The second-stage rotor of our vacuum pump is driven through its inner end by the first. Take the near end face of the middle bush as zero and count toward the rear cover, in mm.

The drum runs in a 166 bore of grey iron, 20 off centre, between zero and the cover's face at 52. Two opposed vanes, 12.96 thick and 77 deep, share one slot, square to the driving tongue. That tongue is 12.94 thick and lies inside the bush, bore 35, from -21.5 to -33.5. At the rear the shaft passes a 31 hole in the cover, at 52 to 61, into a 6005 bearing (bore 25) at 62 to 74.

It turns at 320 r/min. At worst the motor's whole peak torque, 69 N m, goes into it. A spring washer presses it against the bush with 55 N. Customers draw it out rearward themselves, with the cover off and ordinary tools. Yearly need: 1,000.

Small end gaps have to last while the pump warms up, so the rotor is of ductile iron, which grows at much the same rate as the grey iron round it. It is turned from continuously cast bar, and its running faces are ground.

The 125.9 mm drum leaves 0.05 mm to the bore at its closest. A vane reaches just 63 mm from the axis there, and its heel stands 14 mm past the axis, so the 13 mm slot is cut right through.

Toward the bush a 52 mm collar takes the thrust. It stands 0.03 mm proud of the drum's sealing land and keeps that from rubbing. At the cover the gap is 0.07 mm.

The journal's end has a groove 13 mm wide and 12 mm deep for the tongue. At 69 N m each loaded flank takes 69 / 0.0216 = 3,200 N on 16 x 11 mm, or 18 MPa on average.

The rear end is tapped M8, 12 mm deep, because with the cover off only 22 mm of smooth shaft stands out to pull on.

The model, in CadQuery:

```python
"""Low rotor. z runs toward the bush from the drum's middle: the brief's zero lies at z = 26, its 52 at z = -26.
The partition is the wall round the bush."""

import cadquery as cq

BORE_D, LOW_BORE_D, OFFSET = 170, 166, 20  # the first stage's bore, here only the cutters' reach; this stage's bore; the drum's offset in it
PARTITION_L = 66
LOW_L = 52
SEAL_GAP = 0.05
JOURNAL_PLAY = 0.03
PARTITION_GAP, COVER_GAP = 0.03, 0.07  # at a drum's sealing lands: the first is its thrust collar's height, the second takes its growth when hot
BEARING_PRESS = 0.015
LOW_ROTOR_D = LOW_BORE_D - 2 * (OFFSET + SEAL_GAP)
DISH_FROM, DISH_TO, DISH = 26, 52, 1
SLOT_T = 13
SLOT_OVER = 0.5
STUB_D = 35
BUSH_D = 55
TONGUE_T = SLOT_T
TONGUE_L = 12
STUB_GAP = 1
LOW_BEARING = (25, 32, 47, 12, 6.35)
LOW_WALL, LOW_SHOULDER_D, PULLER_THREAD_L = 10, 31, 12
LOW_ROTOR_END = -LOW_L / 2 - LOW_WALL - LOW_BEARING[3]
PITCH = {4: 0.7, 6: 1, 8: 1.25}


def turned(points):
    """Revolves corners (r, z) about the z axis."""
    return cq.Workplane("XZ").polyline(points).close().revolve(360, (0, 0, 0), (0, 1, 0))


def tap(d, depth, pitch=None):
    """A blind thread, up from the origin; its core hole runs three pitches further."""
    pitch = pitch or PITCH[d]
    core, end = (d - pitch) / 2, depth + 3 * pitch
    return turned([(0, 0), (d / 2, 0), (d / 2, depth), (core, depth), (core, end), (0, end + 0.6 * core)])


LOW_ENDS = (COVER_GAP - LOW_L / 2, LOW_L / 2)
LOW_LANDS = (LOW_ENDS[0], LOW_ENDS[1] - PARTITION_GAP)


def drum(d, ends, under, over):
    """Corners (r, z) of a drum, between the radii of the stubs under and over it."""
    return [(under, ends[0]), (d / 2, ends[0]), (d / 2, ends[1]), (over, ends[1])]


def dish_end():
    """Leaves a land at the drum's rim to seal on each end wall, with oil behind it; toward the partition the collar stands proud of it."""
    profile = (
        cq.Sketch()
        .polygon([(DISH_FROM, -DISH), (BORE_D / 2, -DISH), (BORE_D / 2, 0), (DISH_TO, 0), (DISH_FROM, DISH), (DISH_FROM, -DISH)])
        .vertices(">Y")
        .fillet(0.4)
        .reset()
    )
    return cq.Workplane("XZ").placeSketch(profile).revolve(360, (0, 0, 0), (0, 1, 0))


joint, shoulder, end = (LOW_L + PARTITION_L - STUB_GAP) / 2, LOW_ROTOR_END + LOW_BEARING[3], LOW_ROTOR_END
seat, neck, stub = (LOW_BEARING[0] + BEARING_PRESS) / 2, LOW_SHOULDER_D / 2 - 0.1, (STUB_D - JOURNAL_PLAY) / 2

rotor = turned([(0, end), (seat - 1, end), (seat, end + 1), (seat, shoulder), (neck, shoulder), *drum(LOW_ROTOR_D, LOW_ENDS, neck, stub),
                (stub, joint - 1), (stub - 1, joint), (0, joint)])

dish = dish_end()
rotor = rotor.cut(dish.translate((0, 0, LOW_LANDS[0])))
rotor = rotor.cut(dish.mirror("XY").translate((0, 0, LOW_LANDS[1])))

rotor = rotor.cut(cq.Workplane("XY").box(SLOT_T, BORE_D, LOW_L + 2 * SLOT_OVER))
rotor = rotor.cut(
    cq.Workplane("XY", origin=(0, 0, joint - TONGUE_L)).box(BUSH_D, TONGUE_T, TONGUE_L, centered=(True, True, False))
)
rotor = rotor.cut(tap(8, PULLER_THREAD_L).translate((0, 0, LOW_ROTOR_END)))  # to draw the rotor out

result = rotor
```
